To notice that it has been lifted, a robotic mower lets each caster drop 6 mm, which takes a magnet away from a sensor above; this part carries the magnet and also ends the drop. It sits on the caster stem's top face, the datum: the stem is 7.9 mm across with an M4 thread in its end, and slides in a bearing whose inner ring, 8 to 12.5 mm across, lies 6 mm below the datum while the mower stands. The magnet is 10 mm across and 2 mm thick and should be as near the sensor as the roof, 7.2 mm up, allows; bosses stand 7.5 mm from the axis. A caster of about 0.2 kg drops onto it at every lift, in damp air, and 200,000 are needed a year.

PA6 takes repeated knocks, does not disturb the magnet's field and moulds as a simple round cup. Its foot is 12 mm across, wider than the stem, so when the caster drops, the outer 2 mm lands on the bearing's inner ring. The outer ring is not touched and the caster still swivels. The blow goes through the 2 mm floor and the screw into the stem, and the magnet is out of its path.

An M4 button-head screw through the floor holds the part. Its head lies in a recess 2.5 mm deep, and the magnet rests on a step above it in a seat 10.1 mm across with a lead-in. The seat is 0.1 mm wider than the magnet and does not grip it, so the magnet is glued in. The top is 6.5 mm above the stem, 0.7 mm below the roof. The outside radius of 6.7 mm clears the bosses.

The model, in FreeCAD:

```python
"""Magnet holder. Screwed onto the stem. Its foot is the stop that lands on the upper bearing's inner ring, so the magnet takes no blow"""

import FreeCAD as App
import Part
from FreeCAD import Vector

STEM_MAGNET = (10, 2)
HOLDER_FLOOR = 2
HOLDER_HIGH = 6.5


def section(corners):
    """A half section (radius, z) to revolve about Z."""
    points = [Vector(r, 0, z) for r, z in corners]
    return Part.Face(Part.makePolygon(points + points[:1]))


(d, thick), top = STEM_MAGNET, HOLDER_HIGH
holder = section([
    (2.15, 0),
    (6, 0),
    (6.6, 0.8),
    (6.7, top),
    (d / 2 + 0.4, top),
    (d / 2 + 0.05, top - 0.4),
    (d / 2 + 0.05, top - thick),
    (4.1, top - thick),
    (4, HOLDER_FLOOR),
    (2.15, HOLDER_FLOOR),
]).revolve(Vector(0, 0, 0), Vector(0, 0, 1), 360)

result = holder
Part.show(result)
```
